A sliding table has to ride above a fixed cover, and its carriage is much shorter than the table. Design the piece between them; one goes on each side, 200 a year.

Positions are along the travel from the machine's front, and heights from the bench. All holes lie on one line, 84 mm from the machine's middle. The carriage's top is at 130 and runs from 259 to 351, with M4 threads at 276, 306 and 342 and 4 mm dowels at 266 and 331. The table's underside is at 143. Its M4 screws come from above at 289, 323, 357, 425, 459 and 493, and a 4 mm dowel at 391.

The cover's side is 8 mm inward of the line. The table is 10 mm aluminium, 260 wide here, and its rear end hangs about 60 N some 250 mm behind the carriage.

As a plain spacer this could end with the carriage. I run it on to 503, which is 152 mm further, so that it also stiffens the table where the rear end hangs.

Screwed together, the pair and the table bend as one section. Its second moment rises from 260 × 10³/12 = 21,700 mm⁴ to about 63,000 mm⁴, nearly three times, holes not counted.

The bar is 12 mm wide, which leaves 2 mm to the cover, and 13 mm high, as the two faces demand. Its length is 244 mm.

Screws to the carriage have their heads sunk 4.5 mm, so the table lies flat on top. The table's six threads go right through. Reamed 4 mm holes take the dowels, so the table comes back square to the travel after service.

It is milled from 6061-T6 bar in two set-ups, tumbled and anodised.

CAD program (CadQuery, mm):

```python
"""Riser."""

import cadquery as cq

DECK = 120
SHEET = 2
UNDER = DECK - SHEET
BEARER_T = 20
BEARER_Z = UNDER - BEARER_T
CARRIAGE_T = 16
PIN = 4
CARRIAGE_Z = 16
CARRIAGE_TOP = CARRIAGE_Z + CARRIAGE_T
RISER_W = 12
RISER_YS = (259, 503)
RISER_SCREW_YS = (276, 306, 342)
RISER_DOWEL_YS = (266, 331)
RISER_Z = BEARER_Z + CARRIAGE_TOP
TABLE_DOWEL_Y, TABLE_PITCH = 391, 34
TABLE_SCREW_YS = [TABLE_DOWEL_Y + k * TABLE_PITCH for k in range(-3, 4) if k]
TABLE_Z = 143
CLEAR = {3: 3.4, 4: 4.5, 5: 5.5, 6: 6.6, 8: 9}
COUNTERBORE = {3: 6, 4: 8, 5: 10, 6: 11}
LEAD_IN = 0.5

riser = (
    cq.Workplane("XY", origin=(0, RISER_YS[0], RISER_Z))
    .box(RISER_W, RISER_YS[1] - RISER_YS[0], TABLE_Z - RISER_Z, centered=(True, False, False))
    .faces(">Z")
    .workplane(origin=(0, 0, TABLE_Z))
    .pushPoints([(0, y) for y in RISER_SCREW_YS])
    .cboreHole(CLEAR[4], COUNTERBORE[4], 4.5)
    .faces(">Z")
    .workplane(origin=(0, 0, TABLE_Z))
    .pushPoints([(0, y) for y in TABLE_SCREW_YS])
    .hole(4)
    .faces(">Z")
    .workplane(origin=(0, 0, TABLE_Z))
    .pushPoints([(0, TABLE_DOWEL_Y)])
    .cskHole(PIN, PIN + 2 * LEAD_IN, 90)
    # seen from below, y runs the other way
    .faces("<Z")
    .workplane(origin=(0, 0, RISER_Z))
    .pushPoints([(0, -y) for y in RISER_DOWEL_YS])
    .cskHole(PIN, PIN + 2 * LEAD_IN, 90)
)

result = riser
```
